Three phase leads of a servo motor pass through a slot in its aluminium rear bracket. They must not chafe on the metal or shift in it.

Datum: the bracket's rear face and the slot's centre. The slot has round ends, is 2.8 mm wide and 8.8 mm long, and goes through a 3 mm web. A lead duct, fitted after this piece, puts two noses between the leads in the first 1 mm from the rear; the rest is free, and so is the space beyond the web. The leads are 1.1 mm across, lie in a row along the slot, 3 mm apart with the middle one at its centre, and carry 200 V. They are already in place, with wider sockets crimped on, when this piece is fitted.

The bracket reaches about 95 °C, and the motor turns and stops all day. We need 30,000 a year.

A soft plug that is larger than its slot grips both metal and leads without a fastener. Silicone keeps its spring at 95 °C and insulates.

The plug repeats the slot's shape at 3.2 x 9.2 mm, 0.4 mm over in each direction. Pressed in, it closes on the three leads, whose holes are moulded at their own 1.1 mm. Its 2 mm of thickness fills what the duct's noses leave of the web. Silicone keeps its volume: squeezed from a section of 24.4 mm² to the 20.1 mm² free round the leads, the plug grows to about 2.4 mm, and the extra 0.4 mm stands out on the motor's side, where there is room.

The section is the same all through, so a plain press mould parted at one end face is enough. Since the crimped sockets won't pass the holes, a blade slits the plug from its side to each hole after moulding. That takes away no material, and the slot presses the slits shut.

The part in CadQuery (millimetres):

```python
"""Lead bush. Squeezed in the bracket, it grips and insulates the phase leads. It is slit from the side to each hole, and clips over them. z = 0 is its rear end, 1 mm inside the bracket's rear face, and z points into the motor; x = y = 0 is the slot's centre"""

import cadquery as cq

LEAD_D = 1.1
LEAD_X = 16.3
BUSH_W = 2.8
BUSH_L = 2
BUSH_SQUEEZE = 0.4
OUTLET_Y = -2
POWER_ROW = 2.1
POWER_PITCH = 3
EARTH_PIN, *PHASE_PINS = [((k - 1.5) * POWER_PITCH, POWER_ROW) for k in range(4)]
LEADS = [(LEAD_X, OUTLET_Y + x) for x, _ in PHASE_PINS]

result = (
    cq.Workplane("XY")
    .slot2D(2 * POWER_PITCH + BUSH_W + BUSH_SQUEEZE, BUSH_W + BUSH_SQUEEZE, 90)
    .rarray(1, POWER_PITCH, 1, len(LEADS))
    .circle(LEAD_D / 2)
    .extrude(BUSH_L)
)
```
